A robot's head stands over an open tray, and this hidden hoop, one per robot and 1,000 a year, carries it across. Datum: the top of the shelf below the tray, at its centre. The hoop bolts to the shelf with four M5 at 108 mm to each side, 20 apart front to rear. At its top, 149 mm up, stands the head's mounting block, 32 x 34, with four M4 threads on a 20 x 20 square, screwed from below. A lining fills the inside to 133.5 mm at each side and up to 143.5 mm; the covers outside leave 141 mm at the sides and 150 mm at the top, with rounded shoulders between. A person may push the head with 50 N from any side, 300 mm above the shelf.

Only a thin band is free between lining and covers, so the hoop is a flat strip that follows them: 4 mm thick, 38 mm wide, with 1.5 mm to the lining.

A sideways push is the worst case, because it bends the strip over its thin side. At the crown 50 N x 0.151 m = 7.6 N m splits into 3.8 N m each way. Even with both 9 mm countersinks taken out of the width, the section modulus is 20 x 4² / 6 = 53 mm³, and the stress 71 MPa. S355 leaves a wide margin for rough handling.

The strip is laser cut. Its feet are bent inward with a 5 mm radius and take clinch nuts, so the bolts go in from under the shelf. The shoulders are rolled to an 82 mm inner radius to follow the lining. The crown's screws are countersunk, so that no head stands down into the lining.

The part in CadQuery (millimetres):

```python
"""Arch core. It spans along x. Heights count from the floor, so the top of the shelf lies at z = 653."""

import cadquery as cq

SIDES = (-1, 1)


def grid(a, b, at=(0, 0)):
    """The four corners of a pattern a by b."""
    return [(at[0] + i * a / 2, at[1] + j * b / 2) for i in SIDES for j in SIDES]


CLEAR = {2: 2.4, 3: 3.4, 4: 4.5, 5: 5.5, 6: 6.6}  # ISO 273, medium
CLINCH = {3: (4.2, 6.3, 1.5), 4: (5.4, 7.9, 2), 5: (6.4, 8.7, 2), 6: (8.7, 11, 4)}  # shank, body, height
ARCH_HALF = 131
ARCH_TOP = 794
ARCH_R = 78
SHELF_Z = 650
SHELF_T = 3
SHELF_TOP = SHELF_Z + SHELF_T
CORE_T, CORE_W, CORE_GAP, CORE_TOE, CORE_SCREWS = 4, 38, 4, 96, grid(20, 216)
CORE_TOP = ARCH_TOP + CORE_GAP + CORE_T
BLOCK_SCREWS = grid(20, 20)


def arch_block(half, bottom, top, r_top, r_bottom):
    """A block across the full width, with its upper and lower corners rounded."""
    return (
        cq.Workplane("XY", origin=(0, 0, bottom))
        .box(2 * half, CORE_W, top - bottom, centered=(True, True, False))
        .edges("|Y and >Z")
        .fillet(r_top)
        .edges("|Y and <Z")
        .fillet(r_bottom)
    )


SINK_D = {4: 9, 5: 11.2}  # ISO 10642
drilled = True

inner_half = ARCH_HALF + CORE_GAP
inner_r = ARCH_R + CORE_GAP
outside = arch_block(inner_half + CORE_T, SHELF_TOP, CORE_TOP, inner_r + CORE_T, 5 + CORE_T)
inside = arch_block(inner_half, SHELF_TOP + CORE_T, CORE_TOP - CORE_T, inner_r, 5)

# the opening between the toes
opening = cq.Workplane("XY", origin=(0, 0, SHELF_TOP)).box(
    2 * CORE_TOE, CORE_W, 2 * CORE_T, centered=(True, True, False)
)

clinch_holes = (
    cq.Workplane("XY", origin=(0, 0, SHELF_TOP))
    .pushPoints([(y, x) for x, y in CORE_SCREWS])
    .circle(CLINCH[5][0] / 2)
    .extrude(CORE_T)
)

result = outside.cut(inside).cut(opening).cut(clinch_holes)

if drilled:
    # countersunk from below
    result = (
        result.copyWorkplane(
            cq.Workplane(cq.Plane(origin=(0, 0, CORE_TOP - CORE_T), xDir=(1, 0, 0), normal=(0, 0, -1)))
        )
        .pushPoints([(y, x) for x, y in BLOCK_SCREWS])
        .cskHole(CLEAR[4], SINK_D[4], 90, depth=CORE_T)
    )
```
